The core of a micro servo holds motor, sensor and lower gear bearings. Datum: centre of the servo's base, z up, x lengthwise.

- Covers meet it at z 5.8 and 16.4, outline 23.8 x 12. The lower has lips 0.4 thick and 0.6 high inside a 0.9 wall, stopping 3 short of the corners; the upper takes the same from you.
- Motor: 10 diameter, x 5.7, z 1.8 to 13.8, with a 1.2 chamfer round its top edge and a 3.5 nose on top.
- Sensor: 9 diameter with flats 8 apart, x -5.85, z 9.6 to 12.
- Bush: 3 x 2, x -5.85, top at z 14.6. A 1.5 spindle runs through it, from the sensor up into the gears.
- Fixed gear pin: 1.2 diameter, x 0, foot at z 13.25.
- Gears rest at z 14.75 (x 0) and 15.6 (x -5.85); the second pushes down with 50 N. Their wheels are 9.6 across; the first's lies at z 14.85 to 15.35.
- Board: top at z 1.8, neck 8.2 wide at x -7.35; at x -4.35 it is 9.6 wide and rests on ledges of the lower cover.
- Lead: three 0.9 cores leave at the -x end, through a notch 3 wide and 0.7 deep in the lower cover's rim; your edge pinches them.
- Four 1.2 screws pass at x ±10.65, y ±4.75.

Gear axes must hold within 0.05 mm. We need 100,000 a year.

Everything enters from above or below, so one deck with a room on each side suits a two-plate injection mould. PA6-GF30 is stiff enough for thin walls and takes light press fits.

The deck is 0.8 mm thick, z 13.8 to 14.6, with raised pads under the two gears. The pin's hole is 1.19 mm and 1.5 mm deep, and the bush's is 2.97 mm; both sit in bosses. These holes and the motor's 3.52 mm nose hole set the gear axes, so they are cored in one piece of plastic.

The motor pocket is parallel, at 10.1 mm for glue, only for 1.9 mm near its top, and widens below so that the core draws.

Two pairs of ribs, 8.06 mm apart at the deck, key the sensor's flats. They run on down to the board: one pair ends on its top face and clamps it, the other flanks its neck. The screw holes taper from 1.5 to 1.3 mm.

CAD program (FreeCAD, mm):

```python
"""Middle case."""

import math

import FreeCAD as App
import Part
from FreeCAD import Vector

CASE_L = 23.8
CASE_W = 12
CASE_CORNER = 0.6
SEAM_EDGE = 0.08
LOWER_SEAM = 5.8
UPPER_SEAM = 16.4
DRAFT = 0.5
WALL = 0.9
LEAD_IN = 0.3
INSIDE_ROUND = 0.25
ROOM_CORNER = 0.5
LIP_T = 0.4  # locating lips at both seams
LIP_H = 0.6
LIP_PLAY = 0.1  # on each side, so the lips place a cover only roughly
LIP_DRAFT = 2
LIP_INSET = 3  # from the corners
DECK_TOP = 14.6
DECK_T = 0.8
DECK_UNDER = DECK_TOP - DECK_T
SCREW_INSET = 1.25
SCREW_HOLE = 1.3
SCREW_MOUTH = 1.5  # lower end of the drafted holes in the middle case
BOSS = 2.7  # corner bosses, from the outer faces
SCREW_X = CASE_L / 2 - SCREW_INSET
SCREW_Y = CASE_W / 2 - SCREW_INSET
MODULE = 0.3  # of the gears, whose teeth set the distances between the axes
WHEEL_TEETH = 31
PINION_TEETH = 8
MOTOR_TEETH = 7
OUTPUT_X = -MODULE * (WHEEL_TEETH + PINION_TEETH) / 2
MOTOR_X = MODULE * (WHEEL_TEETH + MOTOR_TEETH) / 2
BOTTOM_FACE = 0.5
WHEEL_GAP = 0.35  # between wheels that overlap
BREAK = 0.1  # small chamfers; a gear's foot stands out below its wheel by as much
PAD_D = 3  # thrust pad of the bottom gear
CENTRE_PAD_D = 4.6  # thrust pad of the centre gear; it takes the 50 N
CENTRE_PAD_END = 0.8  # from the output axis, clear of the bottom wheel
CENTRE_PAD_SLOT = 1.7
BOTTOM_Z = 14.85
CENTRE_Z = BOTTOM_Z + BOTTOM_FACE + WHEEL_GAP
PIN_D = 1.2
PIN_SEAT_L = 1.5
PIN_Z = BOTTOM_Z - BREAK - PIN_SEAT_L
PIN_BOSS_D = 2.7
PIN_PRESS = 0.01  # no more than the nylon bears
BUSH_D = 3
BUSH_L = 2
BUSH_PRESS = 0.03
BUSH_Z = DECK_TOP - BUSH_L
MOTOR_D = 10
MOTOR_L = 12
MOTOR_EDGE = 1.2
MOTOR_NOSE_D = 3.5
MOTOR_SEAT_L = 3
GLUE_GAP = 0.1  # on the diameter
PILOT_PLAY = 0.02  # of the motor's nose in the deck
TERMINAL_L = 0.8
RIB_T = 0.9
RIB_W = 1
RIB_GAP = 8.06  # at the deck
RIB_PITCH = 3
PARTITION_T = 0.8
CLAMP_X = OUTPUT_X + RIB_PITCH / 2
GUIDE_X = OUTPUT_X - RIB_PITCH / 2
BOARD_TOP = DECK_UNDER - MOTOR_L
TAIL_Z = BOARD_TOP - TERMINAL_L
NOTCH_W = 3  # the lead's notch in the lower cover, at the -x end
UP = Vector(0, 0, 1)
DOWN = Vector(0, 0, -1)


def outline(arcs, z, inset=0):
    """A closed wire of arcs (x, y, radius, from, to), joined by straight lines and moved inwards by the inset."""
    pieces = []
    for x, y, radius, start, end in arcs:
        r = radius - inset if end > start else radius + inset
        pieces.append([Vector(x + r * math.cos(a), y + r * math.sin(a), z) for a in (start, (start + end) / 2, end)])
    edges = []
    for piece, following in zip(pieces, pieces[1:] + pieces[:1]):
        edges.append(Part.Arc(*piece).toShape())
        if piece[-1].distanceToPoint(following[0]) > 1e-6:
            edges.append(Part.LineSegment(piece[-1], following[0]).toShape())
    return Part.Wire(edges)


def drafted(arcs, start, end, angle=DRAFT, rounding=0):
    """A prism between two heights that narrows away from the first; its far edges may be rounded."""
    inset = abs(end - start) * math.tan(math.radians(angle))
    prism = Part.makeLoft([outline(arcs, start), outline(arcs, end, inset)], True, True)
    if rounding:
        prism = prism.makeFillet(rounding, [e for e in prism.Edges if abs(e.CenterOfMass.z - end) < 1e-3])
    return prism


def drafted_box(x, y, length, width, start, end, angle=DRAFT):
    """A rectangular prism about (x, y) that narrows away from its first height."""
    height = abs(end - start)
    inset = height * math.tan(math.radians(angle))
    box = Part.makeWedge(-length / 2, 0, -width / 2, -width / 2 + inset, -length / 2 + inset,
                         length / 2, height, width / 2, width / 2 - inset, length / 2 - inset)
    box.Placement = App.Placement(Vector(x, y, start), App.Rotation(Vector(1, 0, 0), 90 if end > start else -90))
    return box


def case_room(boss=BOSS):
    """The room inside the walls, between the screw bosses, with rounded corners."""
    boss_r = boss - SCREW_INSET
    near = WALL + ROOM_CORNER - SCREW_INSET
    far = math.sqrt((boss_r + ROOM_CORNER) ** 2 - near ** 2)
    lean = math.atan2(near, far)
    right = [
        (SCREW_X - near, SCREW_Y - far, ROOM_CORNER, 0, math.pi / 2 - lean),
        (SCREW_X, SCREW_Y, boss_r, 3 * math.pi / 2 - lean, math.pi + lean),
        (SCREW_X - far, SCREW_Y - near, ROOM_CORNER, lean, math.pi / 2),
    ]
    left = [(-x, y, r, math.pi - b, math.pi - a) for x, y, r, a, b in reversed(right)]
    return right + left + [(-x, -y, r, a + math.pi, b + math.pi) for x, y, r, a, b in right + left]


def lips():
    """Four straight lips along the inside of a rim."""
    strips = []
    for side in (-1, 1):
        strips.append(drafted_box(0, side * (CASE_W - 2 * WALL + LIP_T) / 2, CASE_L - 2 * LIP_INSET, LIP_T,
                                  UPPER_SEAM, UPPER_SEAM + LIP_H, LIP_DRAFT))
        strips.append(drafted_box(side * (CASE_L - 2 * WALL + LIP_T) / 2, 0, LIP_T, CASE_W - 2 * LIP_INSET,
                                  UPPER_SEAM, UPPER_SEAM + LIP_H, LIP_DRAFT))
    return strips


def rebate(end):
    """The step that takes the lips of the moulding below."""
    long_side = drafted_box(0, 0, CASE_L - 2 * (LIP_INSET - 2 * LIP_PLAY), CASE_W - 2 * (WALL - LIP_T - LIP_PLAY),
                            LOWER_SEAM, end, LIP_DRAFT)
    short_side = drafted_box(0, 0, CASE_L - 2 * (WALL - LIP_T - LIP_PLAY), CASE_W - 2 * (LIP_INSET - 2 * LIP_PLAY),
                             LOWER_SEAM, end, LIP_DRAFT)
    return long_side.fuse(short_side).removeSplitter()


def rib(x, side, width, end):
    """A rib from the deck down along a side wall."""
    return drafted_box(x, side * (RIB_GAP + width) / 2, RIB_T, width, DECK_UNDER, end)


def countersunk(point, way, radius, mouth, depth):
    """A hole with a 60 degree countersink at its mouth."""
    sink = (mouth - radius) / math.tan(math.radians(30))
    return Part.makeCylinder(radius, depth, point, way).fuse(Part.makeCone(mouth, radius, sink, point, way))


pocket_r = CASE_W / 2 - WALL
seat_r = (MOTOR_D + GLUE_GAP) / 2
seat_z = DECK_UNDER - MOTOR_SEAT_L
corner = MOTOR_EDGE - BREAK
rebate_top = LOWER_SEAM + LIP_H + BREAK
room = case_room()

# The sensor room is the -x end of the room, up to a round partition about the motor
partition_r = pocket_r + PARTITION_T
corner_y = pocket_r - CASE_CORNER
corner_dx = math.sqrt((partition_r + CASE_CORNER) ** 2 - corner_y ** 2)
turn = math.atan2(corner_y, corner_dx)
sensor_room = room[3:9] + [
    (MOTOR_X - corner_dx, -corner_y, CASE_CORNER, -math.pi / 2, turn),
    (MOTOR_X, 0, partition_r, math.pi + turn, math.pi - turn),
    (MOTOR_X - corner_dx, corner_y, CASE_CORNER, -turn, math.pi / 2),
]

case_outline = [
    (sx * (CASE_L / 2 - CASE_CORNER), sy * (CASE_W / 2 - CASE_CORNER), CASE_CORNER, i * math.pi / 2, (i + 1) * math.pi / 2)
    for i, (sx, sy) in enumerate(((1, 1), (-1, 1), (-1, -1), (1, -1)))
]
case = drafted(case_outline, LOWER_SEAM, UPPER_SEAM)
rims = [e for e in case.Edges if min(abs(e.CenterOfMass.z - LOWER_SEAM), abs(e.CenterOfMass.z - UPPER_SEAM)) < 1e-3]
case = case.makeChamfer(SEAM_EDGE, rims)

# Lips and gear deck, with the thrust pads of the two stacks
case = case.multiFuse(lips()).removeSplitter()
case = case.cut(drafted(room, UPPER_SEAM, DECK_TOP, LIP_DRAFT, INSIDE_ROUND))
pad = Part.makeCylinder(PAD_D / 2, BOTTOM_Z - BREAK - DECK_TOP, Vector(0, 0, DECK_TOP))
pad_h = CENTRE_Z - BREAK - DECK_TOP
centre_pad = Part.makeCylinder(CENTRE_PAD_D / 2, pad_h, Vector(OUTPUT_X, 0, DECK_TOP))
centre_pad = centre_pad.cut(Part.makeCylinder(CENTRE_PAD_SLOT / 2, pad_h, Vector(OUTPUT_X, 0, DECK_TOP)))
centre_pad = centre_pad.cut(Part.makeBox(CENTRE_PAD_D, CENTRE_PAD_SLOT, pad_h,
                                         Vector(OUTPUT_X, -CENTRE_PAD_SLOT / 2, DECK_TOP)))
centre_pad = centre_pad.cut(Part.makeBox(CENTRE_PAD_D, CENTRE_PAD_D, pad_h,
                                         Vector(OUTPUT_X + CENTRE_PAD_END, -CENTRE_PAD_D / 2, DECK_TOP)))
case = case.multiFuse([pad, centre_pad]).removeSplitter()

# Sensor room, with the bosses of the gear pin and of the bush, which is pressed up against the centre pad
case = case.cut(drafted(sensor_room, LOWER_SEAM, DECK_UNDER, rounding=INSIDE_ROUND))
pin_boss = Part.makeCylinder(PIN_BOSS_D / 2, DECK_UNDER - PIN_Z + DECK_T, Vector(0, 0, DECK_UNDER), DOWN)
bush_boss = Part.makeCylinder(BUSH_D / 2 + WALL, DECK_UNDER - BUSH_Z, Vector(OUTPUT_X, 0, BUSH_Z))
case = case.multiFuse([pin_boss, bush_boss]).removeSplitter()
case = case.cut(countersunk(Vector(OUTPUT_X, 0, BUSH_Z), UP, (BUSH_D - BUSH_PRESS) / 2, (BUSH_D + LEAD_IN / 2) / 2, BUSH_L))

# Motor pocket: drafted mouth, parallel seat, hole for nose and pinion
nose_r = (MOTOR_NOSE_D + PILOT_PLAY) / 2
profile = [(0, LOWER_SEAM), (pocket_r, LOWER_SEAM), (seat_r, seat_z), (seat_r, DECK_UNDER - corner), (seat_r - corner, DECK_UNDER),
           (nose_r, DECK_UNDER), (nose_r, DECK_TOP), (0, DECK_TOP), (0, LOWER_SEAM)]
pocket = Part.Face(Part.makePolygon([Vector(MOTOR_X + r, 0, z) for r, z in profile]))
case = case.cut(pocket.revolve(Vector(MOTOR_X, 0, 0), UP, 360))

# Seat of the gear pin, rebate, the land that grips the lead, and screw holes
case = case.cut(countersunk(Vector(0, 0, PIN_Z + PIN_SEAT_L), DOWN, (PIN_D - PIN_PRESS) / 2, (PIN_D + BREAK) / 2, PIN_SEAT_L))
case = case.cut(rebate(rebate_top))
land_l = WALL - LIP_T / 2
land_w = NOTCH_W - 2 * LIP_PLAY
land = Part.makeBox(land_l, land_w, LIP_H + BREAK, Vector(WALL - CASE_L / 2 - land_l, -land_w / 2, LOWER_SEAM))
case = case.fuse(land).removeSplitter()
for x in (-SCREW_X, SCREW_X):
    for y in (-SCREW_Y, SCREW_Y):
        case = case.cut(Part.makeCone(SCREW_MOUTH / 2, SCREW_HOLE / 2, UPPER_SEAM - LOWER_SEAM, Vector(x, y, LOWER_SEAM)))

# Ribs: part of the walls above the rebate, free posts below it; the guides end in a lead-in
for side in (-1, 1):
    for x, end in ((CLAMP_X, BOARD_TOP), (GUIDE_X, TAIL_Z)):
        case = case.fuse(rib(x, side, RIB_W + WALL / 2, rebate_top)).removeSplitter()
        case = case.fuse(rib(x, side, RIB_W, end)).removeSplitter()
guide_edges = [e for e in case.Edges
               if abs(e.CenterOfMass.z - TAIL_Z) < 1e-3
               and e.BoundBox.YLength < 0.01
               and abs(e.CenterOfMass.y) < (RIB_GAP + RIB_W) / 2]
case = case.makeChamfer(LEAD_IN, guide_edges)

result = case
Part.show(result)
```
